Behind a spin dryer's motor sits a small mechanism that turns the stopped rotor upright. Design the plate that carries it. Origin: motor axis on the plate's front face; x right, y up; millimetres.

- Motor cap: four M5 through-screws on a 110 circle at 45°. A 25 shaft passes through. Round it the cap's 52 bearing seat is open toward the plate, and the bearing's wave washer, 51.5 outside and 42 inside, presses on the plate's front face with 150 N.
- Lever pivot: M6 stud with nut at (-69.5, 36.7).
- Cylinder: two M4 screws at (2, 85.2) and (59, 85.2). Its 68 x 74 body starts at y 76.2, centred on x 30.5. It pushes down with up to 162 N, 14 behind the plate's rear face.
- Sensor block: M4 at (±8, -57).
- Guard posts: M4 at x -70 and 54, y -70 and 62. The guard covers x -82 to 66, y -82 to 74.
- Stick-on cable mounts, 19 square: (-104, 33), (75, 112), (-30, -118), (-40, 97).

Dry, vibrating. 120 a year.

The whole mechanism bolts to one flat face, so a laser-cut plate with tapped holes does the job without bends or machined pads.

Strength is no issue. The cylinder's 162 N acts 17 mm from the plate's middle and bends it with 2.8 N m; across some 140 mm of width at 6 mm thickness that is about 3 MPa. The threads set the thickness: 6 mm gives the M4 screws one and a half diameters. The M6 pivot, which has only one, gets its nut in front.

The outline follows the guard's footprint and runs up in front of the cylinder, with the unused upper left corner cut away. Three ears, 24 mm wide, reach out to the cable mounts, so hoses and leads are tied clear of the lever. A 30 mm hole leaves 2.5 mm round the shaft, and is small enough for the plate to back the whole wave washer, which is 42 mm inside.

6061-T6 is light on a motor that sways, taps cleanly and needs no coating in a dry place.

CAD program (build123d, mm):

```python
"""Positioner plate."""

from math import atan, cos, degrees, radians, sin
from build123d import *

PX = (1, 0, 0)
PY = (0, 1, 0)
PZ = (0, 0, 1)
NZ = (0, 0, -1)
SIDES = (-1, 1)
DOWN = (Align.CENTER, Align.CENTER, Align.MAX)


def aim(point, way):
    """A place whose z axis points that way."""
    return Location(Plane(origin=point, x_dir=PY if abs(Vector(way).X) > 0.9 else PX, z_dir=way))


def polar(radius, angle):
    return radius * cos(radians(angle)), radius * sin(radians(angle))


def circle_of(count, diameter, z=0, start=0, way=PZ):
    return [aim((*polar(diameter / 2, start + 360 * i / count), z), way) for i in range(count)]


CLEAR = {3: 3.4, 4: 4.5, 5: 5.5, 6: 6.6, 8: 9}
CORNER_R = 4
BACK_W = -300
BACK_T = 5
LUG_H = 13
MOUNT_W = BACK_W - BACK_T - LUG_H
MOUNT_T = 20
MOTOR_W = MOUNT_W - MOUNT_T
MOTOR = Pos(0, 0, MOTOR_W)
MOTOR_L = 106
CAP_CIRCLE = 110
CAP_T = 14
POSITIONER_Z, POSITIONER_T, POSITIONER_BORE, POSITIONER_EAR = -MOTOR_L - CAP_T, 6, 30, (60, 24)
CAM_Z = POSITIONER_Z - POSITIONER_T - 4
CAM_L = 28
RAM_BODY = (68, 74, 28)
RAM_STROKE = 25
RAM_ARM = 100
ROLLER_ARM = 70
ROLLER_SEAT_V = 28
LEVER_ANGLE = degrees(atan(RAM_STROKE / 2 / RAM_ARM))
PIVOT = (-polar(ROLLER_ARM, LEVER_ANGLE)[0], ROLLER_SEAT_V + polar(ROLLER_ARM, LEVER_ANGLE)[1])
CLEVIS_DROP = 27
RAM_AT = (PIVOT[0] + RAM_ARM, PIVOT[1] + RAM_STROKE / 2 + CLEVIS_DROP)
DISC_T = 1
DISC_Z = CAM_Z - CAM_L
TACHO_BLOCK = (44, 15, 14)
TACHO_BLOCK_SCREW_X = 8
TACHO_SENSOR_Y = 30.5
TACHO_Z = DISC_Z - DISC_T / 2 + TACHO_SENSOR_Y
TACHO = MOTOR * aim((0, -50, TACHO_Z), PY)
GUARD_X = (-82, 66)
GUARD_Y = (-82, 74)
GUARD_INSET = 12
GUARD_POSTS = [aim((x - a * GUARD_INSET, y - b * GUARD_INSET, 0), NZ) for a, x in zip(SIDES, GUARD_X) for b, y in zip(SIDES, GUARD_Y)]
POSITIONER_EARS = {"riser": (-104, 33, 180), "crossing": (75, 112, 0), "tacho lead": (-30, -118, -90)}  # they carry tie mounts: x, y, the way they point


def drill(places, d, depth):
    """Holes that go in against each place's z axis."""
    with Locations(*places):
        Cylinder(d / 2, depth, align=DOWN, mode=Mode.SUBTRACT)


def cylinder_holes(body):
    return [(s * (body[0] / 2 - 5.5), 9) for s in SIDES]


with BuildPart() as part:
    with BuildSketch() as outline:
        (left, right), (low, high), top = GUARD_X, GUARD_Y, RAM_AT[1] + RAM_BODY[1] + 2
        Polygon((left, low), (right, low), (right, top), (-10, top), (left, high + 10), align=None)
        for x, y, angle in POSITIONER_EARS.values():
            with Locations(Pos(x, y) * Rot(0, 0, angle) * Pos(POSITIONER_EAR[1] / 2, 0)):
                Rectangle(*POSITIONER_EAR, align=(Align.MAX, Align.CENTER))
        fillet(outline.vertices(), CORNER_R)
    extrude(amount=-POSITIONER_T)
    drill([(0, 0, 0)], POSITIONER_BORE, POSITIONER_T)
    drill(circle_of(4, CAP_CIRCLE, start=45), CLEAR[5], POSITIONER_T)
    drill([(*PIVOT, 0)], 6, POSITIONER_T)
    drill([(RAM_AT[0] + x, RAM_AT[1] + y, 0) for x, y in cylinder_holes(RAM_BODY)], 4, POSITIONER_T)
    drill([(s * TACHO_BLOCK_SCREW_X, TACHO.position.Y - TACHO_BLOCK[2] / 2, 0) for s in SIDES], 4, POSITIONER_T)
    drill([post.position for post in GUARD_POSTS], 4, POSITIONER_T)

result = part.part
```
